- Needed: 120 a year, to connect a robot's forearm tube to its first wrist housing.
- Datum: the housing's flat face, z = 0, 106 mm across; z runs into the tube.
- Housing: a 28 mm bore, 9 mm deep; six M5 threads on a 64 mm circle at 30° and every 60°; a 4 mm dowel on an 82 mm circle at 22.5°, 5 mm proud.
- Tube: 95 mm outside, bored to 88 mm for 46 mm, starting at z = 44. Twelve M4 screws enter radially at z = 54, at 15° and every 30°.
- Three leads, 2.5 to 3 mm thick, pass the centre in a grommet for a 20 mm hole.
- Load: 105 Nm bending and 55 Nm twist.
- The M5 screws are tightened through the part, before the tube goes on.
- Dusty indoor air.

Everything here is round about one axis and the part is only 94 mm long, so it is turned from 6061-T6 bar and drilled. A casting would need a pattern and still be turned on nearly every face.

- **Pilot:** 27.96 mm across and 5 mm long, with the 20 mm cable way through it. That leaves a 4 mm wall.
- **Floor:** 9 mm thick. Six M5 screws clamp it from inside the 75 mm bore, which clears their heads. Their friction carries 6 × 7 kN × 0.15 × 0.032 m = 200 Nm, against 55 Nm of twist.
- **Dowel:** a blind hole 6.5 mm deep takes the 5 mm that stands proud.
- **Outside:** a 12 mm land at the housing's 106 mm, then a plain cone down to the tube's 95 mm.
- **Spigot:** 87.9 mm across and 45 mm long, which leaves 0.05 mm all round for adhesive. Its twelve radial holes are for M4 threads.

The part in FreeCAD (millimetres):

```python
"""Forearm tip."""

from math import radians, tan
import FreeCAD as App
import Part
from FreeCAD import Vector

CLEARANCE = {3: 3.4, 4: 4.5, 5: 5.5, 6: 6.6, 8: 9, 10: 11, 12: 13.5, 16: 18}
FIT = 0.04  # play of a pilot, taken off the spigot
BOND = 0.1  # play of a bonded seat
LEAD = 0.5  # lead-in chamfer
FORE_D = 95
SPIGOT_L, SPIGOT_WALL, SEAT_WALL = 45, 6.5, 3.5  # a tube's ends are bored to this wall
TUBE_SCREW_AT = 10
TUBE_SCREWS = 12
TIP_WAY_WALL = 4
TIP_NOSE = 5
FORE_TIP_L = 44


class WRIST:
    """One size of joint. z runs from the face of the link that it turns toward its cap; x points along the branch."""

    branch_d = 106
    branch_t = 9
    pilot = 28
    link = (64, 5, 6)  # bolt circle, thread and count for a link adapter
    flange = (94, 6, 94)  # output flange: diameter of the seal's track, thickness, diameter of the rim that centres the gear
    out = (82, 4, 8)  # output bolt circle, thread, count
    dowel = (4, 10)
    half_pitch = 180 / out[2]


def outline(*points):
    """A polygon of (radius, z) corners; a third number chamfers that corner."""
    corners = []
    for before, point, after in zip(points[-1:] + points[:-1], points, points[1:] + points[:1]):
        here = Vector(point[0], 0, point[1])
        if len(point) > 2:
            for other in (before, after):
                along = Vector(other[0], 0, other[1]) - here
                corners.append(here + along * (point[2] / along.Length))
        else:
            corners.append(here)
    return Part.Face(Part.makePolygon(corners + corners[:1]))


def turn(*points):
    """Revolves a half section of (radius, z) corners about z."""
    return outline(*points).revolve(Vector(0, 0, 0), Vector(0, 0, 1), 360)


def polar(shape, count, start=0):
    """Copies of a shape around z."""
    return [shape.rotated(Vector(0, 0, 0), Vector(0, 0, 1), start + k * 360 / count) for k in range(count)]


def spigot(tube, z):
    """Outside and bore of the spigot that is bonded into a link tube."""
    r = tube / 2 - SEAT_WALL
    return r - BOND / 2, r - SPIGOT_WALL, z + SPIGOT_L


LAND = 12  # the straight part of an adapter, by which it is chucked

s = WRIST
outside, bore, end = spigot(FORE_D, FORE_TIP_L)
pilot, way = (s.pilot - FIT) / 2, s.pilot / 2 - TIP_WAY_WALL
piece = turn((way, -TIP_NOSE, LEAD), (pilot, -TIP_NOSE, LEAD), (pilot, 0), (s.branch_d / 2, 0, LEAD), (s.branch_d / 2, LAND), (FORE_D / 2, FORE_TIP_L), (outside, FORE_TIP_L),
             (outside, end, 1), (bore, end, LEAD), (bore, s.branch_t), (way, s.branch_t, LEAD))

# link screws
link_hole = Part.makeCylinder(CLEARANCE[s.link[1]] / 2, s.branch_t + 2, Vector(s.link[0] / 2, 0, -1))
holes = polar(link_hole, s.link[2], 180 / s.link[2])

# blind dowel hole, which ends in the drill's point
dowel_r, depth = s.dowel[0] / 2, s.flange[1] + 0.5
dowel_hole = Part.makeCylinder(dowel_r, depth, Vector(s.out[0] / 2, 0, 0))
dowel_hole = dowel_hole.fuse(Part.makeCone(dowel_r, 0, dowel_r / tan(radians(59)), Vector(s.out[0] / 2, 0, depth)))
holes += polar(dowel_hole, 1, s.half_pitch)

# tube screws, through the spigot's wall
tube_hole = Part.makeCylinder(4 / 2, SPIGOT_WALL + 2, Vector(bore - 1, 0, FORE_TIP_L + TUBE_SCREW_AT), Vector(1, 0, 0))
holes += polar(tube_hole, TUBE_SCREWS, 180 / TUBE_SCREWS)

result = piece.cut(holes)
Part.show(result)
```
